Customers fit a small code reader beside a conveyor belt. Its adjustable bracket hangs on a tube that stands out from the conveyor's side rail, and this part joins the tube to the rail. Heights are from the tube's axis.

- Tube: steel, 16 mm outside, 2 mm wall, square to the rail.
- Rail: flat from 41 mm below the axis to 41 mm above it. Under that, a bend begins.
- Threads in the rail: two M6, 26 mm below the axis, 17 mm to either side of it.
- Load: bracket and reader weigh about 1 kg together, 90 mm out from the rail.
- The reader's aim must hold once set.
- Indoors, dust and the odd splash.
- One per conveyor, 200 a year.

A flat plate, 54 × 58 × 6 mm, spreads the tube's small end over the rail. It is laser cut from S235, which welds readily to the tube, and the two are zinc plated together afterwards.

Both screws lie below the tube, so the weight tries to pull the plate's top off the rail and tips it about its lower edge. That edge is 38 mm below the axis, 12 mm under the screws. The load of 10 N at 90 mm then pulls with 10 × 90 / 12 = 75 N, shared by two M6 screws, which is little. The edge also stays 3 mm above the end of the rail's flat, so the plate never rides up on the bend.

Bending stress across the screw holes is only 900 / (40.8 × 6² / 6) = 4 MPa, so strength does not set the thickness. At three times the tube's wall, the plate is pulled less out of flat by the weld. The screw holes are 6.6 mm.

The model, in OpenSCAD:

```openscad
// Scanner foot.

$fn = 96;

scanner_foot = [54, 58, 6];
scanner_foot_drop = 9;
scanner_screws = [[-17, -26], [17, -26]];
clearance = 6.6;  // M6
corner = 3;
eps = 0.01;

module drill(d, depth, points) {
    for (p = points)
        translate([p[0], p[1], -eps])
            cylinder(d = d, h = depth + 2 * eps);
}

// A rectangle with round corners between two heights.
module slab(size, radius, low, high, at = [0, 0]) {
    translate([at[0], at[1], low])
        linear_extrude(high - low)
            offset(r = radius)
                square([size[0] - 2 * radius, size[1] - 2 * radius], center = true);
}

difference() {
    slab(scanner_foot, corner, 0, scanner_foot[2], [0, -scanner_foot_drop]);
    drill(clearance, scanner_foot[2], scanner_screws);
}
```
